In a crossed roller bearing each roller lies at right angles to the next, so two that touched would rub against each other. Design the piece that sits between each pair. The rollers are 6 mm in diameter and 5.8 mm long. Measured from the spacer's middle along the track, the axes of its two neighbours lie 3.675 mm to either side, 7.35 mm apart. The track is a square channel, 6 mm across its flats, that runs round the bearing with the rollers' middles on a circle of 80 mm. All 34 rollers and 34 spacers form a closed train, which must keep about 1 mm free in all so that swelling cannot jam it. The spacers carry no outside load; they are only pushed along in grease, at less than 50 rpm. One bearing takes 34, which makes 102,000 a year.

At 102,000 a year a small mould pays, and PA6 slides well on steel in grease.

The body is a disc of 5 mm. Seated square to both rollers, its middle lies 0.5 mm inside their circle, so the 6 mm channel leaves it only about 0.1 mm at the inner flats and 0.8 mm at the outer ones. It clears, but the disc can't grow. It is 3.2 mm long. Each end has a saddle of 3.05 mm radius, a little wider than the roller, and the two saddles stand at right angles to match the crossed neighbours. The saddles keep the spacer from tipping.

The web between them sets the train's play. 7.35 - 6 leaves 1.35 mm, and a web of 1.32 mm gives back 0.03 mm at each of the 34 places, about 1 mm in all. A 1.5 mm hole through the web holds grease for both rollers. The mould parts at the middle, with 1° of draft to either side, so both saddles form without slides.

The model, in CadQuery:

```python
"""Roller spacer. Keeps two crossed rollers apart; the hole holds grease. Origin: its middle, with the roller track along z."""

import math
import cadquery as cq

ROLLERS = 34
ROLLER_D = 6
ROLLER_PCD = 80
SPACER_D, SPACER_H, SPACER_HOLE_D, SPACER_DRAFT = 5, 3.2, 1.5, 1
TRACK_PLAY, SADDLE_PLAY = 1, 0.1  # the whole train leaves 1 of its track free, for the spacers to swell
SPLAY = math.sin(math.pi / ROLLERS)
ROLLER_PITCH = ROLLER_PCD * SPLAY / math.hypot(1, SPLAY)  # between the crossed axes of two neighbours
SPACER_WEB = round(ROLLER_PITCH - ROLLER_D - TRACK_PLAY / ROLLERS, 2)

saddle = (ROLLER_D + SADDLE_PLAY) / 2
reach = saddle + SPACER_WEB / 2
spacer = (
    cq.Workplane("XY")
    .circle(SPACER_D / 2)
    .extrude(SPACER_H / 2, taper=SPACER_DRAFT)
    .mirror("XY", union=True)
    .cut(cq.Workplane("YZ").center(0, reach).circle(saddle).extrude(SPACER_D, both=True))
    .cut(cq.Workplane("XZ").center(0, -reach).circle(saddle).extrude(SPACER_D, both=True))
    .cut(cq.Workplane("XY").circle(SPACER_HOLE_D / 2).extrude(SPACER_H, both=True))
)

result = spacer
```
